In a spring-balanced tool arm, this pin joins a channel-shaped aluminium link to the block between its flanks. The flanks are 5.5 mm thick and 48 mm apart over their outsides, with 12 mm holes; the block turns on two dry composite bushes of 12 mm bore, each 10 mm long, and a 22 mm cap with an M6 x 12 screw through its 3 mm thickness covers each end. At the worst pivot a spring eye, 5 mm wide, pulls on the pin's middle with 3,000 N while the arm swings slowly by hand, in dust and wet. With eight in each arm, two of which only tie a link's flanks together, 480 are needed a year.

Dry bushes want a hard, smooth shaft, and a wet site rules out plain steel unless it is plated. Stainless 420 can be hardened and needs no coating. I cut the pins from bar, face and tap them, harden them and grind them centreless to 11.97 mm.

If the flanks alone held it, the spring would bend the pin by 3,000 x 42.5 / 4 = 32 N m, or 32,000 / 170 = 188 MPa. Hardened 420 stands that with plenty in hand.

The pin is exactly as long as the link is wide, 48 mm, so the caps seat on its ends without squeezing the flanks together. Each end has an M6 thread 12 mm deep, of which the screw uses 9. Some 16 mm stay solid in the middle, where the bending is greatest. Both ends are alike, so it can't go in the wrong way round.

The part in OpenSCAD (millimetres):

```openscad
// Link pin.

$fn = 96;

PITCH = 1;  // M6
LINK_W = 48;
ARM_PIN_D = 12;
PIN_THREAD = 12;

ARM_JOURNAL = ARM_PIN_D - 0.03;  // f7
LINK_PIN_L = LINK_W;
length = LINK_PIN_L;

d = ARM_JOURNAL;
size = 0.5;  // end chamfers
eps = 0.01;

// A round bar from z = 0 up, chamfered at both ends.
module turned(d, length, size) {
    rotate_extrude()
        polygon([
            [0, 0], [d / 2 - size, 0], [d / 2, size],
            [d / 2, length - size], [d / 2 - size, length], [0, length]
        ]);
}

// A blind tapped hole that goes up from its mouth at z = 0 to its point.
module tapped(d, depth) {
    core = d - PITCH;
    floor_z = depth + 3 * PITCH;
    rotate_extrude()
        polygon([
            [0, -eps], [d / 2, -eps], [d / 2, depth], [core / 2, depth],
            [core / 2, floor_z], [0, floor_z + core / 2 / tan(70)]
        ]);
}

difference() {
    turned(d, length, size);
    tapped(6, PIN_THREAD);
    translate([0, 0, length])
        mirror([0, 0, 1])
            tapped(6, PIN_THREAD);
}
```
